Where one screw holds two decks of a drone, something must fill the space between them.

- Space between the deck faces: 9 mm.
- Both decks are laminate, with a 3.2 mm hole on the same axis. One M3 screw runs down through both into a threaded post below.
- The screw is tightened to about 1 kN, and the decks must neither bow nor be crushed.
- Two per aircraft, 300 a year.

The screw already finds its thread in the post below, so this piece only has to take compression. It is a plain aluminium sleeve, 9 mm long, turned from 6 mm bar and drilled right through at 3.2 mm. A thread here would fight the one below and could hold the decks apart.

The end faces decide the diameter. After the 0.3 mm chamfer, each is a ring from 3.2 to 5.4 mm, or 15 mm². At 1 kN that presses on the deck with 67 MPa, which the laminate bears. The chamfer also keeps a sharp rim from cutting into the deck.

The part in build123d (millimetres):

```python
"""Spacer."""

from build123d import *

M3_CLEAR = 3.2
EDGE = 0.3  # broken edges and lead-ins
PLATE_T = 3
BOTTOM_Z = 82
SHORT_STANDOFF, LONG_STANDOFF, STANDOFF_D = 28, 40, 6
DECK_Z = BOTTOM_Z + PLATE_T
MIDDLE_Z, TOP_Z = DECK_Z + SHORT_STANDOFF, DECK_Z + LONG_STANDOFF
SPACER_L = TOP_Z - MIDDLE_Z - PLATE_T
LOW = (Align.CENTER, Align.CENTER, Align.MIN)

with BuildPart() as spacer:
    Cylinder(STANDOFF_D / 2, SPACER_L, align=LOW)
    chamfer(spacer.edges().filter_by(GeomType.CIRCLE), EDGE)
    Hole(M3_CLEAR / 2)

result = spacer.part
```
